- Bridges two upright posts above a drive wheel of a warehouse robot. Carries cables, holds a spring down, and anchors the side cover and a corner scanner.
- Datum: midway between the posts, on their top faces; x along the robot, y outward, z up.
- Posts at x = ±190, each with an M10 screw from above. A spring 42 mm across surrounds one of them and pushes up with 200 to 400 N.
- Cover: M5 screws along y at x = ±186, z = 38. The cover's inner face lies at y = 24.4.
- Scanner bracket: flat on top, two M5 screws at x = 220, y = 18 and 38.
- Cables: three bundles along x at y = -99, -75 and -51, up to 13 mm thick.
- Tyre: 200 mm across, axle at x = 0, z = -95, inner side at y = -10. It rises 6 mm.
- Left and right sides are needed: 4,000 a year.

Everything here is a flat bridge except the cover's screws, which need an upright face. I laser cut 5 mm S235, bend up two tabs 28 mm wide and zinc plate it. Five millimetres is enough to tap M5 directly, so no nuts are needed behind the cover.

Both ends carry the scanner's threads, on small wings outside the tabs. That makes the plate symmetrical, and one part turned round serves the other side.

The risen tyre comes up through the plate's level within about 46 mm of the axle. There the outer edge steps back to y = -16, which leaves 6 mm to the tyre's side.

Each cable lane has five pairs of 12 by 5 slots. A tie goes round the 9 mm bridge between them. Reliefs cut beside each tab let it bend without tearing the plate.

CAD program (CadQuery, mm):

```python
"""Top plate, drawn in its place on the robot's right side. The origin lies on the floor under the robot's middle; the brief's datum is at (0, 335, 195)."""

import math
import cadquery as cq

WALL = 3
CHANNEL_Y = 365
WAIST_SCREW_X = 186
WAIST_SCREW_Z = 233
COVER_TAB_T = 2.6
SCANNER_A = 47.2
SCANNER_R = 495
POST_X = 190
POST_Y = 335
TOP_PLATE_Z, TOP_PLATE_T, TOP_PLATE_X, WING_X, TOP_PLATE_Y0, TOP_PLATE_Y1 = 195, 5, 220, 232, 222, 385
LANES_Y, TIES_X = (236, 260, 284), (-195, -100, 0, 100, 195)
SCANNER_ARM = 116


def polar(r, angle):
    return (r * math.cos(math.radians(angle)), r * math.sin(math.radians(angle)))


SCANNER_AT = polar(SCANNER_R, SCANNER_A)
SCANNER_FEET = [(-SCANNER_ARM, way * 10) for way in (-1, 1)]
TAB_W, TAB_TOP = 28, WAIST_SCREW_Z + 8
TAB_ROOT = CHANNEL_Y - WALL - COVER_TAB_T - 2 * TOP_PLATE_T
TOP_PLATE_TAPS = [(way * (SCANNER_AT[0] + x), SCANNER_AT[1] + y) for way in (-1, 1) for x, y in SCANNER_FEET]


def top_plate_blank(tab_end):
    """The right top plate without its holes, with its two tabs drawn out to tab_end."""
    x0, x1 = WAIST_SCREW_X - TAB_W / 2, WAIST_SCREW_X + TAB_W / 2
    relief = TAB_ROOT - 6
    # (x, y) corners; a third number rounds that corner
    half = [(TOP_PLATE_X, TOP_PLATE_Y0, 6), (TOP_PLATE_X, relief - 12, 6), (WING_X, relief, 6), (WING_X, TOP_PLATE_Y1, 6), (x1 + 7, TOP_PLATE_Y1, 6), (x1 + 7, relief, 3), (x1, relief, 3),
            (x1, tab_end), (x0, tab_end), (x0, relief, 3), (120, relief, 10), (64, 319, 10)]
    points = half + [(-p[0], *p[1:]) for p in half[::-1]]
    blank = (
        cq.Workplane("XY", origin=(0, 0, TOP_PLATE_Z))
        .polyline([p[:2] for p in points])
        .close()
        .extrude(TOP_PLATE_T)
    )
    for x, y, radius in (p for p in points if len(p) > 2):
        corner = cq.selectors.NearestToPointSelector((x, y, TOP_PLATE_Z + TOP_PLATE_T / 2))
        blank = blank.edges(corner).fillet(radius)
    return blank


t = TOP_PLATE_T
base = cq.Workplane("XY", origin=(0, 0, TOP_PLATE_Z))
post_holes = base.pushPoints([(way * POST_X, POST_Y) for way in (-1, 1)]).circle(5.25).extrude(t)
# a cable tie goes round each bridge
tie_slots = (
    base.pushPoints([(x, y + way * 7) for x in TIES_X for y in LANES_Y for way in (-1, 1)])
    .slot2D(12, 5)
    .extrude(t)
)
scanner_taps = base.pushPoints(TOP_PLATE_TAPS).circle(5 / 2).extrude(t)
waist_taps = (
    cq.Workplane("XZ", origin=(0, CHANNEL_Y, 0))
    .pushPoints([(way * WAIST_SCREW_X, WAIST_SCREW_Z) for way in (-1, 1)])
    .circle(5 / 2)
    .extrude(12)
)

# a strip bent up at a radius of one thickness
tab = (
    cq.Workplane("YZ")
    .moveTo(TAB_ROOT - 2, TOP_PLATE_Z)
    .lineTo(TAB_ROOT, TOP_PLATE_Z)
    .tangentArcPoint((2 * t, 2 * t))
    .lineTo(TAB_ROOT + 2 * t, TAB_TOP)
    .lineTo(TAB_ROOT + t, TAB_TOP)
    .lineTo(TAB_ROOT + t, TOP_PLATE_Z + 2 * t)
    .tangentArcPoint((-t, -t))
    .lineTo(TAB_ROOT - 2, TOP_PLATE_Z + t)
    .close()
    .extrude(TAB_W / 2, both=True)
)

result = (
    top_plate_blank(TAB_ROOT - 1)
    .union(tab.translate((-WAIST_SCREW_X, 0, 0)))
    .union(tab.translate((WAIST_SCREW_X, 0, 0)))
    .cut(post_holes)
    .cut(tie_slots)
    .cut(scanner_taps)
    .cut(waist_taps)
)
```
